Datum: elbow axis = y; x along the forearm, z up.

- Joins a painting robot's upper arm to its forearm and holds two drives.
- Elbow reducer, from −y: seat y −74, pilot 133, sixteen M6 on 148, locating pin 6 at x 74, z 0.
- Elbow motor, from +y: face y −26, pilot 70, four M6 on 90.
- Roll axis: parallel to x, at y 0, z 140. Reducer flange 107 on x 142, twelve M4 on 98; shaft bearing 52 × 7 and lip seal 48 × 4 behind it.
- Forearm bearing: 115 × 13, from x 183. Its retaining ring is screwed to the face at x 201, twelve M4 on 128, but stands 0.3 off it and bears on the bearing alone.
- Roll pulley: 61 across, x 102 to 121.
- Roll motor bracket on y 74: M5 at x 57 and 77, z 99 and 181.
- Cover on y 74: seven M5, at x/z 139/206, 141/80, −42/200, −114/106, 83/−30, −83/−30 and 0/−107.
- Leads enter at x 108, z 148 from −y, through an M32 × 1.5 gland.
- On y −56, from +y: the wrist leads' connector, M5 at x −12, z 181, and the earth lug, M5 at x −4, z 122.
- The upper arm passes at y −105.
- Peaks: 1020 N m at the elbow, 800 tilting the forearm bearing.
- Greased drives, dry leads. 200 yearly.

Two crossing drives, a lead room and a far-out place on the arm call for a light, hollow piece. It is sand-cast in A356 round one core, with 8 mm walls, and machined from five sides.

A drum round the elbow axis holds reducer and motor. Their pilots are cut in one set-up, so that the gear on the motor's shaft runs true. The motor bolts to a 17 mm web, which also closes the grease room.

Above it, a box ends in a round nose for the roll drive. All seats there share one set-up too. The bearing bore steps from 115 to 107 mm, and that ledge takes the clamped outer ring. Round it the nose is about 13 mm thick, to carry the tilting load and the ring's threads.

The +y side is open and faced at y 74, so motors and pulley are reached from there. A cast 5 mm web between gland and pulley keeps the leads off the belt. The drum's near face stops at y −102, 3 mm from the arm.

CAD program (build123d, mm):

```python
"""Elbow housing."""

import math
from functools import cache
from build123d import *

ELBOW_RISE = 140
STOCK = 3  # on cast faces that are machined
NIP = 0.3  # a bearing's clamp stands so far off its shoulder, and so bears on the ring alone; the rings come up to 0.12 narrow
MARK_W = 6  # zero marks: a notch on each side of a joint, and a key of this width drops into both at zero
PITCH = {3: 0.5, 4: 0.7, 5: 0.8, 6: 1, 8: 1.25, 10: 1.5, 12: 1.75, 16: 2, 32: 1.5}
SMALL_RING = (56, 2)
J3_MOTOR_RING = (70, 1)
NOSE_RING = (115, 1.5)
CORNER = 1.4
DRILL_POINT = math.tan(math.radians(20))


def polar(r, angle, at=(0, 0)):
    return at[0] + r * math.cos(math.radians(angle)), at[1] + r * math.sin(math.radians(angle))


def circle_of(count, d, start=0, at=(0, 0)):
    return [polar(d / 2, start + 360 * k / count, at) for k in range(count)]


def grid(us, vs):
    return [(u, v) for u in us for v in vs]


def box(u0, u1, v0, v1, r=0):
    return [(u0, v0, r), (u1, v0, r), (u1, v1, r), (u0, v1, r)]


def square(side, r=0):
    return box(-side / 2, side / 2, -side / 2, side / 2, r)


def shifted(corners, at):
    return [(u + at[0], v + at[1], *rest) for u, v, *rest in corners]


SERVO_1KW = dict(side=80, flange=8, pilot=70, lip=3, circle=90, screw=6, shaft=19, out=35, lengths=(82, 28, 22), key=6, end=(6, 16))
RV3 = dict(carrier=112, pilot=133, flange=(159, 18, 37), length=65, case_bolts=(16, 148, 6), bolts=(9, 84, 10), hub=32, ring=SMALL_RING, case_dowel=(6, (74, 0)), dowel=(8, (42, 0)))
PAD_Y = -102
ELBOW_RING_R = 84
J4_AXIS = (0, ELBOW_RISE)
ELBOW_DRUM_R, ELBOW_NEAR, ELBOW_FAR, ELBOW_WALL = 101, -72, 74, 8
ELBOW_BOX = [(151, 223, 12), (-48, 216, 40), (-108, 172, 30), (-134, 105, 30), (-92, 10, 30), (40, 20, 0), (82, 66, 20), (153, 68, 12)]
DRUM_LUG, REAR_RIB = (0, -107), (-129, 122)
ELBOW_LID_SCREWS = [(139, 206), (141, 80), (-42, 200), (-114, 106), polar(88, -20), polar(88, -160), DRUM_LUG]
J3_FACE, J3_MOTOR_Y, J3_WEB = -111, -26, 17
J3_PLUGS = [(-53, 0), (53, 0)]  # grease plugs
NOSE_R, NOSE_END = 72, 201
J4_WALL, J4_SEAT = 126, 142  # both faces of the wall that closes J4's grease room
J4_UNIT = dict(flange=107, flange_t=8, body=85, length=35, hub=38, shoulder=43, bore=29, tail=40, nose=13, recess=60)
CLAMP_RING_T = 6
J4_FACE = J4_SEAT + J4_UNIT["length"]
J4_OUT_X = J4_FACE + CLAMP_RING_T
J4_CASE_SCREWS = circle_of(12, 98, 15)
INPUT_BEARING, INPUT_SEAL, INPUT_BEARING_X = (40, 52, 7), (38, 48, 4), (J4_SEAT - 8, J4_FACE - 3)  # 6808
INPUT_SEAL_SEAT = INPUT_SEAL[2] + 1
J4_CORED = (J4_UNIT["hub"] + 4 - 2 * STOCK, J4_UNIT["flange"] - 2 * STOCK)  # through that wall, and through the nose
J4_PLUG_X, J4_PLUG_R = 170, NOSE_R + 1.5  # grease plugs above and below
J4_BEARING = (90, 115, 13)
SEAL_RING_SCREWS = circle_of(12, 128, 15)
ELBOW_GLAND, ELBOW_EARTH = (108, 148), (-4, 122)
GUARD = box(96, J4_WALL + 4, -41, -36, 2.4)  # a cast web between the gland and the J4 pulley
BRACKET_SCREWS = grid((57, 77), (ELBOW_RISE - 41, ELBOW_RISE + 41))
WRIST_PLUG_AT = (-12, 181)
WRIST_PLUG_Y = -56


def top(z):
    return Plane((0, 0, z), (1, 0, 0), (0, 0, 1))


def under(z):
    return Plane((0, 0, z), (1, 0, 0), (0, 0, -1))


def far(y):
    return Plane((0, y, 0), (1, 0, 0), (0, 1, 0))


def near(y):
    return Plane((0, y, 0), (1, 0, 0), (0, -1, 0))


def front(x):
    return Plane((x, 0, 0), (0, 1, 0), (1, 0, 0))


ACROSS = {"x": front, "y": far, "z": top}
CUT = Mode.SUBTRACT


def point_on(plane, u, v):
    flip = -1 if plane.y_dir.Y + plane.y_dir.Z < 0 else 1
    return plane.origin + plane.x_dir * u + plane.y_dir * (v * flip)


def places(plane, points=((0, 0),)):
    return [Plane(point_on(plane, *p), plane.x_dir, plane.z_dir).location for p in points]


def outline(plane, corners, inset=0.0):
    """A polygon of (u, v, radius) corners with its corners rounded, drawn in by inset."""
    points = [Vector(c[0], c[1]) for c in corners]
    turn = math.copysign(1, sum(a.cross(b).Z for a, b in zip(points, points[1:] + points[:1])))
    bends = []
    for k, p in enumerate(points):
        a, b = (p - points[k - 1]).normalized(), (points[(k + 1) % len(points)] - p).normalized()
        angle = math.atan2(a.cross(b).Z, a.dot(b))
        inward = Vector(-a.Y - b.Y, a.X + b.X).normalized() * turn
        side = math.copysign(1, angle) * turn
        p = p + inward * (inset / math.cos(angle / 2))
        r = max(corners[k][2] - inset * side, 1) if corners[k][2] else 0
        reach = r * abs(math.tan(angle / 2))
        bends.append([point_on(plane, q.X, q.Y) for q in (p - a * reach, p + inward * (side * r * (1 / math.cos(angle / 2) - 1)), p + b * reach)])
    edges = []
    for bend, following in zip(bends, bends[1:] + bends[:1]):
        if (bend[0] - bend[2]).length > 1e-6:
            edges.append(Edge.make_three_point_arc(*bend))
        if (bend[2] - following[0]).length > 1e-6:
            edges.append(Edge.make_line(bend[2], following[0]))
    return Face(Wire(edges))


def stadium(u0, u1, r):
    return box(u0 - r, u1 + r, -r, r, r)


def block(axis, corners, start, end, mode=Mode.ADD):
    """An outline, extruded along an axis."""
    plane = ACROSS[axis](start)
    extrude(outline(plane, corners), end - start, dir=plane.z_dir, mode=mode)


def lofted(faces, edge=0, mode=Mode.ADD, ruled=True):
    """A loft through sections; edge rounds the rim of the last one."""
    solid = Solid.make_loft([f.outer_wire() for f in faces], ruled)
    if edge:
        solid = solid.fillet(edge, min(solid.faces(), key=lambda f: (f.center() - faces[-1].center()).length).edges())
    add(solid, mode=mode)


def tapered(axis, corners, *levels, edge=0, mode=Mode.ADD):
    """An outline with draft: levels are (place along the axis, inset)."""
    lofted([outline(ACROSS[axis](h), corners, inset) for h, inset in levels], edge, mode)


def round_solid(place, profile):
    """A profile of (r, h) or (r, h, radius) corners, revolved about the z of a place."""
    section = outline(near(0), [(*p, 0)[:3] for p in profile])
    return Solid.revolve(section, 360, Axis.Z).moved(place)


def revolved(axis, profile, at=((0, 0),), mode=Mode.ADD):
    add([round_solid(p, profile) for p in places(ACROSS[axis](0), at)], mode=mode)


def rod(axis, d, start, end, at=((0, 0),), mode=Mode.ADD, d_end=None):
    revolved(axis, [(0, start), (d / 2, start), ((d_end or d) / 2, end), (0, end)], at, mode)


def creases(body):
    """The sharp inside corners of a body."""
    beside = {}
    for face in body.faces():
        for edge in face.edges():
            beside.setdefault(edge, []).append(face)
    normals = {edge: [face.normal_at(edge @ 0.5) for face in faces] for edge, faces in beside.items() if len(faces) == 2}
    return [edge for edge, (a, b) in normals.items() if a.dot(b) < 0.9 and body.is_inside(edge @ 0.5 + (a - b).normalized() * 0.3)]


FEATURES = []


def note(kind, name, plane, **sizes):
    FEATURES.append(dict(kind=kind, name=name, plane=plane, **sizes))


def faced(name, plane, stock=STOCK):
    """Everything beyond the plane is milled off."""
    note("face", name, plane, stock=stock)
    extrude(outline(plane, square(2600)), 30, dir=plane.z_dir, mode=CUT)


def pocket(name, plane, corners, height, band=None):
    """A flat floor at the plane, with walls of that height. band: only so wide a rim has metal to cut."""
    floor = outline(plane, corners)
    note("pocket", name, plane, corners=corners, height=height, band=band)
    extrude(floor, height, dir=plane.z_dir, mode=CUT)


def bore(name, plane, d, depth, at=((0, 0),), cored=0, stock=0, lead=0, fit=False, island=0, to_size=None):
    """A round seat from stock above the plane to depth below it. cored: the opening that is there already; island: a diameter left standing;
    to_size: how deep the boring head goes, if not that depth."""
    note("bore", name, plane, d=d, depth=depth, at=[point_on(plane, *p) for p in at], cored=cored, stock=stock, lead=lead, fit=fit, island=island, to_size=depth if to_size is None else to_size)
    mouth = [(d / 2, -lead), (d / 2 + lead, 0)] + [(d / 2, 0)] * bool(stock) if lead else []
    profile = [(island / 2, -depth), (d / 2, -depth), *mouth, *([(d / 2, stock)] if stock or not lead else []), (island / 2, stock)]
    add([round_solid(p, profile) for p in places(plane, at)], mode=CUT)


def hole_profile(d, depth, above, sunk=None):
    mouth = [(sunk[0] / 2, above), (sunk[0] / 2, -sunk[1]), (d / 2, -sunk[1])] if sunk else [(d / 2, above)]
    return [(0, above), *mouth, (d / 2, -depth)]


def drilled(name, plane, at, d, depth, sunk=None, above=0, reamed=False, blind=False):
    """Holes; sunk is a counterbore's (diameter, depth); above: how far rough metal may stand over the plane."""
    note("drill", name, plane, at=[point_on(plane, *p) for p in at], d=d, depth=depth, sunk=sunk, above=above, reamed=reamed, blind=blind)
    end = [(d / 2 - 0.1, -depth), (d / 2 - 0.1, -depth - 1), (0, -depth - 1 - (d / 2 - 0.1) * DRILL_POINT)] if reamed and blind else [(0, -depth - d / 2 * DRILL_POINT * blind)]
    add([round_solid(p, hole_profile(d, depth, above, sunk) + end) for p in places(plane, at)], mode=CUT)


def tapped(name, plane, at, m, depth, through=False, sunk=None, above=0, way=0):
    """Metric threads, at their major diameter; a blind one is drilled 2.5 pitches deeper, a port as deep as its way."""
    core, deep = round(m - PITCH[m] + 0.01, 1), way or depth + (0 if through else 2.5 * PITCH[m])
    note("tap", name, plane, at=[point_on(plane, *p) for p in at], m=m, pitch=PITCH[m], d=core, depth=depth, deep=deep, through=through, sunk=sunk, above=above)
    end = [(0, -depth)] if through else [(core / 2, -depth), (core / 2, -deep), (0, -deep - core / 2 * DRILL_POINT)]
    add([round_solid(p, hole_profile(m, depth, above, sunk) + end) for p in places(plane, at)], mode=CUT)


def dowelled(name, plane, dowel, at=(0, 0), room=0):
    """The reamed hole for half a dowel; room: on the side where it slides in."""
    d, place = dowel
    drilled(name, plane, shifted([place], at), d, d + room, reamed=True, blind=True)


def led_in(name, plane, d, lead, at=((0, 0),)):
    """A chamfer at the far end of a bore."""
    note("lead", name, plane, at=[point_on(plane, *p) for p in at], d=d, lead=lead)
    add([round_solid(p, [(0, -lead), (d / 2, -lead), (d / 2 + lead, 0), (0, 0)]) for p in places(plane, at)], mode=CUT)


def notch(end, angle, run, width=MARK_W):
    """The outline of a zero mark: it runs out at that angle from the middle of its round end."""
    return [(*polar(v, angle + 90, polar(u, angle, end)), r) for u, v, r in stadium(0, run, width / 2)]


def zero_mark(name, plane, end, angle, depth, run=8, width=MARK_W):
    floor = plane.offset(-depth)
    note("mark", name, floor, at=[point_on(floor, *p) for p in (polar(run, angle, end), end)], width=width, height=depth)
    extrude(outline(floor, notch(end, angle, run, width)), depth, dir=plane.z_dir, mode=CUT)


def bolt_circle(bolts, at=(0, 0)):
    return circle_of(bolts[0], bolts[1], 180 / bolts[0], at)


def servo_screws(servo, at=(0, 0), turn=0):
    return circle_of(4, servo["circle"], 45 + turn, at)


@cache
def elbow_skin():
    end, r = ELBOW_FAR + STOCK, ELBOW_DRUM_R
    with BuildPart() as skin:
        tapered("y", ELBOW_BOX, (end, 2), (0, 0), (ELBOW_NEAR, 2), edge=7)
        revolved("y", [(0, end), (r - 2, end), (r, 0), (r - 2.7, PAD_Y, 5), (0, PAD_Y)])
        revolved("x", [(0, 130), (NOSE_R - 0.5, 130), (NOSE_R - 0.5, 154, 1), (NOSE_R + 1.5, 158, 2), (NOSE_R + 1.5, 181, 2), (NOSE_R - 1, 185, 2), (NOSE_R - 1, NOSE_END + 6), (0, NOSE_END + 6)], [J4_AXIS])
        block("z", [(NOSE_END + 4.5, 0, 0), (NOSE_END + 2.5, 75, 0), (220, 75, 0), (220, -75, 0), (NOSE_END + 2.5, -75, 0)], 0, 230, CUT)
        rod("y", 56, ELBOW_NEAR + 4, ELBOW_NEAR - 5, [ELBOW_GLAND], d_end=52)
        fillet([e for e in creases(skin.solid()) if (e @ 0.5).X < ELBOW_DRUM_R and (e @ 0.5).Z < ELBOW_DRUM_R], 5)
        tapered("y", shifted(box(-11, 11, -11, 14, 10), DRUM_LUG), (0, -1), (end, 1.2))
        tapered("y", shifted(box(-10, 10, -10, 10, 9), REAR_RIB), (0, 0), (ELBOW_NEAR + 8, 1.8), edge=3)
    return skin.part


@cache
def elbow_core():
    """The rooms of the J3 reducer, the J3 motor and the J4 drive, with their prints."""
    seat, roof, (neck, room) = J3_FACE + RV3["flange"][2], ELBOW_FAR - ELBOW_WALL, (d / 2 for d in J4_CORED)
    with BuildPart() as core:
        tapered("y", ELBOW_BOX, (roof, ELBOW_WALL + 2), (0, ELBOW_WALL), (ELBOW_NEAR + ELBOW_WALL, ELBOW_WALL + 2))
        rod("y", 2 * (ELBOW_DRUM_R - ELBOW_WALL - 1), J3_MOTOR_Y + STOCK, roof)
        rod("y", 2 * ELBOW_DRUM_R - 6, -110, J3_MOTOR_Y + STOCK, mode=CUT)
        rod("x", 136, J4_WALL, 160, [J4_AXIS], CUT)
        block("x", box(-66, 40, 60, 230), J4_WALL, 160, CUT)  # joins that wall to those beside it
        block("z", GUARD, 60, 230, CUT)
        block("y", shifted(box(-11, 11, -30, 11, 6), WRIST_PLUG_AT), ELBOW_NEAR, WRIST_PLUG_Y, CUT)
        rod("y", 20, ELBOW_NEAR, WRIST_PLUG_Y, [ELBOW_EARTH], CUT)
        rod("y", 20, roof - 12, roof + 1, ELBOW_LID_SCREWS + BRACKET_SCREWS, CUT)
        revolved("y", [(0, PAD_Y - 30), (77, PAD_Y - 30), (78, seat - STOCK, 3), (63.5, seat - STOCK), (63.5, seat + 19), (84, seat + 19, 5), (84, J3_MOTOR_Y - J3_WEB, 5),
                       (32, J3_MOTOR_Y - J3_WEB), (32, 0), (78, 0), (78, ELBOW_FAR + STOCK), (77, ELBOW_FAR + 35), (0, ELBOW_FAR + 35)])
        revolved("x", [(0, 110), (neck, 110), (neck, J4_SEAT + STOCK), (room, J4_SEAT + STOCK), (room, NOSE_END + 40), (0, NOSE_END + 42)], [J4_AXIS])
        block("y", box(98, J4_WALL, ELBOW_RISE - 36, ELBOW_RISE + 36, 8), 40, ELBOW_FAR + 30)
        block("y", [(-88, 100, 10), (18, 100, 10), (18, 198, 10), (-22, 198, 10), (-88, 158, 20)], 40, ELBOW_FAR + 30)
    return core.part


J4_PORTS = top(ELBOW_RISE + J4_PLUG_R), under(ELBOW_RISE - J4_PLUG_R)

seat, shoulder, (neck, room) = J3_FACE + RV3["flange"][2], INPUT_BEARING_X[0], J4_CORED
with BuildPart() as elbow:
    add(elbow_skin())
    add(elbow_core(), mode=CUT)
    tapped("grease ports", far(J3_MOTOR_Y + STOCK), J3_PLUGS, 8, J3_WEB + STOCK, through=True)
    faced("cover face", far(ELBOW_FAR))
    pocket("J3 motor seat", far(J3_MOTOR_Y), square(SERVO_1KW["side"] + 6, 8.5), STOCK)
    bore("J3 motor pilot", near(J3_MOTOR_Y - J3_WEB), SERVO_1KW["pilot"], J3_WEB + STOCK + 0.5, cored=64, stock=1, fit=True)
    led_in("J3 motor ring seat", far(J3_MOTOR_Y), SERVO_1KW["pilot"], CORNER * J3_MOTOR_RING[1])
    tapped("J3 motor threads", far(J3_MOTOR_Y), servo_screws(SERVO_1KW), 6, 10)
    tapped("connector and earth threads", far(WRIST_PLUG_Y), [WRIST_PLUG_AT, ELBOW_EARTH], 5, 9)
    tapped("cover and bracket threads", far(ELBOW_FAR), ELBOW_LID_SCREWS + BRACKET_SCREWS, 5, 12)
    bore("J3 case seat", near(PAD_Y), RV3["flange"][0] + 3, seat - PAD_Y, cored=127, lead=1)
    bore("J3 case pilot", near(seat), RV3["pilot"], 20, cored=127, lead=1, fit=True)
    tapped("J3 case threads", near(seat), bolt_circle(RV3["case_bolts"]), 6, 13)
    dowelled("J3 case dowel hole", near(seat), RV3["case_dowel"])
    zero_mark("J3 zero mark", near(PAD_Y), polar(ELBOW_RING_R, 90), -90, 8)
    bore("gland seat", near(ELBOW_NEAR - STOCK), 58, 0, [ELBOW_GLAND], stock=2.5)
    tapped("gland thread", near(ELBOW_NEAR - STOCK), [ELBOW_GLAND], 32, ELBOW_WALL + STOCK + 4, through=True)
    zero_mark("J4 zero mark", near(-NOSE_R - 2), (NOSE_END - 22, ELBOW_RISE), 0, 8, run=32)
    faced("nose face", front(NOSE_END), STOCK + 2)
    bore("bearing seat", front(NOSE_END), J4_BEARING[1], NOSE_END - J4_OUT_X, [J4_AXIS], cored=room, lead=CORNER * NOSE_RING[1] - NIP, fit=True)
    bore("J4 case seat", front(J4_OUT_X), J4_UNIT["flange"], J4_OUT_X - J4_SEAT, [J4_AXIS], cored=neck, lead=0.5, fit=True)
    bore("input bearing seat", front(J4_SEAT), INPUT_BEARING[1], J4_SEAT - shoulder, [J4_AXIS], cored=neck, lead=0.5, fit=True)
    bore("input seal seat", front(shoulder), INPUT_SEAL[1], INPUT_SEAL_SEAT, [J4_AXIS], cored=neck, lead=0.5, fit=True)
    bore("input way", front(shoulder - INPUT_SEAL_SEAT), neck + 2 * STOCK, shoulder - INPUT_SEAL_SEAT - J4_WALL + 1.5, [J4_AXIS], cored=neck)
    tapped("J4 case threads", front(J4_SEAT), shifted(J4_CASE_SCREWS, J4_AXIS), 4, 10)
    for plane in J4_PORTS:
        tapped("J4 grease ports", plane, [(J4_PLUG_X, 0)], 8, 14, way=J4_PLUG_R - J4_UNIT["flange"] / 2 + 1)
    tapped("seal ring threads", front(NOSE_END), shifted(SEAL_RING_SCREWS, J4_AXIS), 4, 10.5)

result = elbow.part
```
